A slotted link limits how far a robot's hood opens, and this bracket (800 a year) anchors the link's lower end to the robot's body. It stands on a level tray, backed by a steel flange, and holds a shoulder screw, M6 with an 8 mm shoulder, whose axis is level and 122 mm above the tray. The worst pull is 500 N, toward the rear and 32 degrees upward, square to the screw. Outward from the plane on which the shoulder seats, the body's side wall leaves 10 mm. Inward along the tray, a hatch begins after 24 mm. Once the wall is in place, no spanner reaches behind the bracket.

The pull acts 122 mm up, so the foot wants to tip about its rear edge. I make the base 116 mm long with an M4 screw 50 mm to each side of the middle. The front screw then takes about (424 x 122 + 265 x 58) / 108 = 620 N. The upright stands 9.5 mm outside the screws, so prying about the flange's inner edge doubles that to about 1,300 N, still well within an M4.

One piece of 3 mm mild steel is laser-cut and folded to an L. The upright tapers from the full base to 24 mm at the top, following the load and saving weight. Its flange points inward and is 20 mm wide, which stays clear of the hatch.

Behind the sheet only 7 mm remain to the wall. A lock nut for M6 would fill that, and nobody could hold it. So the hole is 6.2 mm, with a 5 mm weld nut behind it, and the shoulder seats on the flat inner face. The bracket is powder coated after welding.

CAD program (build123d, mm):

```python
"""Stay foot. The stop screw's shoulder seats on its inner face; a nut is welded behind the hole.

The tray's top is at z = 303 and the shoulder's seat at x = 222. x points outward to the wall, y to the rear from the middle of the base.
"""

import math
from build123d import *

alu_t = 2
clearance = {3: 3.4, 4: 4.5, 5: 5.5, 6: 6.6, 8: 9}
strut_x = 205
strut_rise = 9
bracket_t = 3
stay_foot = (470, 425)
stay_shoulder = 5
stay_base = 116
stay_x = strut_x + strut_rise + bracket_t + stay_shoulder / 2
stay_hole = 6.2
slot_z = (253, 301)
tray_z = slot_z[1] + alu_t
X, Y, Z = Vector(1, 0, 0), Vector(0, 1, 0), Vector(0, 0, 1)
sides = (1, -1)
CUT = Mode.SUBTRACT


def pairs(points):
    """Each point on the left, then each on the right."""
    return [(s * p[0], *p[1:]) for s in sides for p in points]


stay_foot_screws = pairs([(214, stay_foot[0] + k * 50) for k in sides])


def outline(points):
    """A closed sketch through (u, v) corners; a third number rounds that corner."""
    runs = []
    for k, p in enumerate(points):
        a, b, c = Vector(*points[k - 1][:2]), Vector(*p[:2]), Vector(*points[(k + 1) % len(points)][:2])
        if len(p) > 2 and p[2]:
            u, v = (a - b).normalized(), (c - b).normalized()
            half = math.radians(u.get_angle(v)) / 2
            runs.append((b + u * (p[2] / math.tan(half)), b + (u + v).normalized() * (p[2] / math.sin(half) - p[2]), b + v * (p[2] / math.tan(half))))
        else:
            runs.append((b,))
    with BuildSketch() as sketch:
        with BuildLine():
            for before, run in zip([runs[-1], *runs], runs):
                Line(before[-1], run[0])
                if len(run) > 1:
                    ThreePointArc(*run)
        make_face()
    return sketch.sketch


def strip(points, t, r=None):
    """The section of a bent strip: one face runs through the points, the metal lies to its left. A third number is that bend's inner radius."""
    line = [Vector(*p[:2]) for p in points]
    ways = [(b - a).normalized() for a, b in zip(line, line[1:])]
    near, far = [], []
    for p, b, u, v in zip(points, line, [ways[0], *ways], [*ways, ways[-1]]):
        turn, inner = u.cross(v).Z, p[2] if len(p) > 2 else r or t
        other = b + Z.cross(u + v) * (t / (1 + u.dot(v)))
        near.append((b.X, b.Y, (inner + t * (turn > 0)) * (abs(turn) > 1e-6)))
        far.append((other.X, other.Y, (inner + t * (turn < 0)) * (abs(turn) > 1e-6)))
    return outline(near + far[::-1])


def discs(points, d):
    with BuildSketch() as sketch:
        with Locations(*points):
            Circle(d / 2)
    return sketch.sketch


def along(axis, sketch, a, b, mode=Mode.ADD):
    """Extrudes a sketch from a to b along x (the sketch is in y, z), y (in x, z) or z (in x, y)."""
    plane, way = {"x": (Plane.YZ.offset(a), X), "y": (Plane.XZ.offset(-a), Y), "z": (Plane.XY.offset(a), Z)}[axis]
    return extrude(plane * sketch, abs(b - a), dir=way * (1 if b > a else -1), mode=mode)


def holes(axis, points, d, a, b):
    return along(axis, discs(points, d), a, b, CUT)


x, top = stay_x + stay_shoulder / 2 + bracket_t, stay_foot[1] + 12
with BuildPart() as part:
    along("y", strip([(x - 20, tray_z), (x, tray_z), (x, top)], bracket_t), -stay_base / 2, stay_base / 2)
    for s in sides:
        along("x", outline([(s * stay_base / 2, tray_z + 25), (s * stay_base / 2, top), (s * 12, top)]), x - bracket_t, x, CUT)
    holes("z", [(p[0], p[1] - stay_foot[0]) for p in stay_foot_screws[:2]], clearance[4], tray_z, tray_z + bracket_t)
    holes("x", [(0, stay_foot[1])], stay_hole, x - bracket_t, x)

result = part.part
```
